One disc is to serve three shaft ends in a robot. Each time an M8 countersunk screw in the shaft's end draws it against the piece on the shaft.

- Motor shaft, 28 mm: the disc bears on the floor of a 39 mm counterbore in a pinion.
- Bevel gear shaft, 30 mm: it bears on a bearing's inner ring, whose chamfer opens to 32 mm. A cover leaves 7 mm from the ring's face for disc and screw head together.
- Tool shaft, 25 mm: it bears on a gear hub 40 mm across.
- In each place the shaft ends 0.5 to 1 mm short of the bearing face.
- The screw pulls with up to 15 kN. The disc runs in oil or grease.

Three go into each robot, 3,000 a year.

The tightest station sets each size. The counterbore allows 39 mm, so the disc is 38 mm across. The bearing cover allows 7 mm, so it is 6 mm thick and the screw head must lie flush.

The countersink opens from 9 to 18 mm over 4.5 mm, which takes the M8 head, and leaves 1.5 mm of hole below it, 1 mm plain and 0.5 mm chamfered. The rim bears on the bearing ring between 32 mm and the disc's own 37 mm chamfer edge. That is 271 mm², so 15 kN presses with 55 MPa, easy for C45 without hardening.

Bending asks more. The head pushes at a radius of about 6.5 mm and the rim bears at about 17.25 mm, so across a diameter half the pull has a lever of 2/π × 10.75 = 6.8 mm: 7.5 kN × 6.8 mm = 51 N m. With hole and countersink taken off, the section there has a plastic modulus of about 225 mm³, which makes 230 MPa. Normalised C45 yields at about 305 MPa, so the disc holds with a margin of 1.3, though the edge of the hole may yield a little at the first tightening. It must not be made thinner.

I make it the same on both rims and leave out any spigot, as the screw centres it well enough. A lathe turns, drills and countersinks it from bar and parts it off. One size for three places means one stock item and no mix-up at assembly.

The part in FreeCAD (millimetres):

```python
"""Shaft end disc."""

import FreeCAD as App
import Part
from FreeCAD import Vector

EDGE = 0.5  # chamfer on both rims and on the small end of the hole

DIAMETER, LENGTH = 38, 6
BORE, BORE_LENGTH = 9, 1.5
TAPER_END, TAPER_LENGTH = 18, 4.5

# The blank with its bore
disc = Part.makeCylinder(DIAMETER / 2, LENGTH)
disc = disc.cut(Part.makeCylinder(BORE / 2, LENGTH + 2, Vector(0, 0, -1)))

edges = [
    e for e in disc.Edges
    if isinstance(e.Curve, Part.Circle)
    and (e.Curve.Radius > TAPER_END or e.CenterOfMass.z < LENGTH / 2)
]
disc = disc.makeChamfer(EDGE, edges)

# The taper widens the hole up to the top face
disc = disc.cut(Part.makeCone(BORE / 2, TAPER_END / 2, TAPER_LENGTH, Vector(0, 0, BORE_LENGTH)))

result = disc.removeSplitter()
Part.show(result)
```
